Design the floor between the chassis and the closed cabinet of a battery floor machine. Datum: the centre line above the axle; x runs rearward, y sideways.

- It rests on two upright 6 mm steel plates, inner faces at y = ±135, from x = -244 to 148.
- The cabinet drops over it. Its inside runs from x = -246 to 150 and y = ±168, and a foam strip 8 mm wide seals it round the edge.
- Four locating pins with 6 mm shanks stand at x = -226 and 131, y = ±149.
- A 28 kg battery rests on two strips, 300 mm long, at y = ±70. M6 screws from above hold them at x = -140 and 50.
- The battery's housing takes M6 screws from above at x = -165, -45 and 75, y = ±128.5.
- Cables pass at x = -217, y = 0 and ±98.5, in grommets for 26 mm holes.
- Splashes and dust from below; 60 a year.

A flat sheet does this job: the two chassis plates already stiffen it, and the foam needs a level face. I laser cut it from 3 mm S235, which can be stitch welded to the plates and painted with them.

Each battery strip carries 137 N, 65 mm from the nearest plate. Over 300 mm of width that is 8,900 / 450 = 20 MPa, so there is room for jolts.

The outline is 390 × 330 mm. That leaves 3 mm to the cabinet all round, enough to lower it without scraping; the foam seals on the deck's top face, inside this gap.

Three millimetres are too thin for a good M6 thread, and loose nuts would have to be held from underneath. The ten screw places are therefore 8.7 mm holes for clinch nuts. The four pin holes are reamed to 6 H7 after cutting, because they place the cabinet. Three 26 mm holes take the grommets.

CAD program (CadQuery, mm):

```python
"""Chassis deck."""

import cadquery as cq

SIDES = (-1, 1)
CLINCH = {4: (5.4, 7.9, 2), 6: (8.7, 11, 4)}  # self-clinching nuts: hole, body, height
CAB_FRONT = -248
CAB_REAR = 152
CAB_HALF = 170
SHEET = 2
CAB_INSIDE = CAB_HALF - SHEET
CHASSIS_Y = 135
DECK_T = 3
DECK_GAP = 3
SEAT_PINS = [(x, s * 149) for x in (-226, 131) for s in SIDES]
SEAT_SHANK_D = 6
GROMMET_X = -217
GROMMET_HOLE = 26
WORM_HALF = 36.5
WORM_Y = CHASSIS_Y - WORM_HALF
GROMMETS_AT = [(GROMMET_X, y) for y in (-WORM_Y, 0, WORM_Y)]
BATTERY_X = -45
RUNNER_Y = 70
RUNNER_SCREW_XS = (-95, 95)
RUNNER_SCREWS = [(BATTERY_X + dx, s * RUNNER_Y) for s in SIDES for dx in RUNNER_SCREW_XS]
HOOD_SCREW_Y = 128.5
HOOD_SCREW_XS = (-120, 0, 120)
HOOD_SCREWS = [(BATTERY_X + x, s * HOOD_SCREW_Y) for x in HOOD_SCREW_XS for s in SIDES]
DECK_NUTS = HOOD_SCREWS + RUNNER_SCREWS


def inside_cabinet(gap):
    return CAB_FRONT + SHEET + gap, CAB_REAR - SHEET - gap, -CAB_INSIDE + gap, CAB_INSIDE - gap


x0, x1, y0, y1 = inside_cabinet(DECK_GAP)

result = (
    cq.Workplane("XY")
    .box(x1 - x0, y1 - y0, DECK_T, centered=False)
    .translate((x0, y0, 0))
    .faces(">Z")
    .workplane(origin=(0, 0, DECK_T))
    .pushPoints(DECK_NUTS)
    .hole(CLINCH[6][0])
    .pushPoints(SEAT_PINS)
    .hole(SEAT_SHANK_D)  # H7
    .pushPoints(GROMMETS_AT)
    .hole(GROMMET_HOLE)
)
```
